Two sensors at the rear corners of a lobby robot watch for stairs while it reverses. Each needs a holder on the chassis plate.

Datum: midway between two M3 threads in the plate, 36 mm apart; "out" is square to their line, toward the robot's edge.
- Sensor: 6 g, body 24 × 14 × 14, flange 46 × 14 × 3 with M3 clearance holes 36 apart; its lead leaves the middle of its back.
- The middle of its back belongs 10 mm inboard of the datum and 16 above the plate. It looks straight out and 22 degrees down, through a 12 mm window in the cover.
- A battery tray's corner stands 26 mm inboard.
- Screws into the plate are driven from above, with the sensor in place.
- One design for both corners; 600 a year.

The tray leaves little room inboard, so the foot has to lie outboard, under the sensor. That makes a simple angle whose tab leans 22 degrees out over its own foot, and the lean is the sensor's downward look. One bend sets it.

I cut it from 2.28 mm 5052 aluminium, 48 mm wide for the 46 mm flange. The load is a few grams; the gauge is for clinch nuts and a steady angle. The foot is 25 mm long, measured to the sharp corner of the bend, and the bend's round back stays 9 mm from the tray.

The tab has two 4.2 mm holes for M3 clinch nuts, 36 apart, and an 8 mm hole for the lead. The foot's 3.4 mm holes lie 19 mm out from the bend, while the sensor's flange ends about 14 mm out, so a key reaches the screws past it. The bracket is symmetrical, and so fits either corner.

The part in CadQuery (millimetres):

```python
"""Corner bracket. It holds the cliff sensor. Its tab leans out over its foot. Its origin is on the plate at the sharp corner of the bend, 19 mm inboard of the datum; out is -y."""

import math
import cadquery as cq

SHEET = 2.28
CLEAR = {2.5: 2.9, 3: 3.4, 4: 4.5, 5: 5.5, 6: 6.6}
CLINCH = {3: 4.2, 4: 5.4}


def both(*points):
    """Each point and its mirror image across the middle plane."""
    return [(side * x, *rest) for x, *rest in points for side in (1, -1)]


def corners(across, along):
    return both((across / 2, along / 2), (across / 2, -along / 2))


CLIFF = (24, 14, 14)
CLIFF_DIP = 22
CLIFF_TAB = (48, 28)
CLIFF_UP = 18
CORNER_FOOT = 25
CORNER_SCREWS = both((18, -19))


def ears(size):
    """Screw holes of a flanged case."""
    return corners(size[0] + 12, size[1] - 16) if size[1] > 60 else both((size[0] / 2 + 6, 0))


(wide, high), dip = CLIFF_TAB, math.radians(CLIFF_DIP)
sin, cos = math.sin(dip), math.cos(dip)

# on a corner bracket, with z along the sensor's line of sight
CORNER_SEAT = cq.Plane(
    origin=(0, -CLIFF_UP * sin - SHEET * cos, CLIFF_UP * cos - SHEET * sin),
    xDir=(1, 0, 0),
    normal=(0, -cos, -sin),
)

# The section of the bent sheet. Its inner bend radius is one thickness.
inner = (-SHEET * cos / (1 - sin), SHEET)
part = (
    cq.Workplane("YZ")
    .polyline([
        (-CORNER_FOOT, 0),
        (0, 0),
        (-high * sin, high * cos),
        (-high * sin - SHEET * cos, high * cos - SHEET * sin),
        inner,
        (-CORNER_FOOT, SHEET),
    ])
    .close()
    .extrude(wide / 2, both=True)
)
part = part.edges("|X").edges(cq.selectors.NearestToPointSelector((0, 0, 0))).fillet(2 * SHEET)
part = part.edges("|X").edges(cq.selectors.NearestToPointSelector((0, *inner))).fillet(SHEET)

part = part.cut(cq.Workplane(CORNER_SEAT).pushPoints(ears(CLIFF)).circle(CLINCH[3] / 2).extrude(-SHEET))
part = part.cut(cq.Workplane(CORNER_SEAT).circle(8 / 2).extrude(-SHEET))
part = part.cut(cq.Workplane("XY").pushPoints(CORNER_SCREWS).circle(CLEAR[3] / 2).extrude(SHEET))

result = part
```
